Please design the cap that keeps a robot's wheel on its hub. A dealer removes it with one hexagon key; 900 are needed a year.

The datum is the outer face round the wheel's bore, which is 14 wide with a 0.5 lead-in. This face lies at the bottom of a round recess 28 in diameter and 5.6 deep. The hub's nose, 10 in diameter with two flats 8.4 apart, ends 1.5 above the face; its shoulder is 0.5 below. An M6 × 12 cap screw, with captive washers 12 across and 2.1 thick, goes into the nose. The motor shaft ends 7.5 below the face.

The cap must press on the wheel, never on the hub, and must not turn, since the wheel reverses constantly and could work the screw loose. Cap, washers and screw head, 6 high, may reach 14 above the face.

The screw's pull has to reach the wheel, so the cap bridges the hub's nose. A pocket 2 mm deep takes the nose with 0.5 mm left above it. At 10.2 × 8.5 mm it fits closely round the two flats, so the cap turns only with the hub.

A flat 2 mm disc would be cut through by that pocket. The middle therefore rises as a 14 mm boss, 3.5 mm high, which leaves a 1.5 mm roof and a full seat for the 12 mm washer. The disc is 27.4 mm wide and spreads the clamping over the wheel's face, with 0.3 mm all round in the recess.

With this height the M6 × 12 screw reaches 6.4 mm below the face, 1.1 mm short of the shaft. The cap is turned and parted from aluminium bar, then pocketed from the back. The pocket's corners have a 2 mm radius for the cutter. It is powder coated black, with the washer's seat, the back and the whole pocket masked. Powder lies 0.06 to 0.1 mm thick, and on both walls it would more than fill the 0.1 mm of play across the nose's flats.

The part in build123d (millimetres):

```python
"""Hub cap."""

from build123d import *

M6_CLEAR = 6.6
NOSE_D = 10
NOSE_AF = 8.4
NOSE_L = 2
CAP_D, CAP_T, CAP_BOSS_D, CAP_H = 27.4, 2, 14, 3.5
CAP_POCKET, CAP_POCKET_R = (NOSE_D + 0.2, NOSE_AF + 0.1), 2


def turned(*points):
    """A half section (radius, z), ready to revolve about z."""
    with BuildSketch(Plane.XZ) as section:
        with BuildLine():
            Polyline(*points, close=True)
        make_face()
    return section.sketch


with BuildPart() as cap:
    revolve(turned((M6_CLEAR / 2, 0), (CAP_D / 2, 0), (CAP_D / 2, CAP_T - 0.3), (CAP_D / 2 - 0.3, CAP_T), (CAP_BOSS_D / 2, CAP_T), (CAP_BOSS_D / 2, CAP_H - 0.3), (CAP_BOSS_D / 2 - 0.3, CAP_H),
                   (M6_CLEAR / 2, CAP_H)), Axis.Z)
    with BuildSketch():
        RectangleRounded(*CAP_POCKET, CAP_POCKET_R)
    extrude(amount=NOSE_L, mode=Mode.SUBTRACT)
    chamfer(cap.faces().sort_by(Axis.Z)[0].inner_wires()[0].edges(), 0.3)

result = cap.part
```
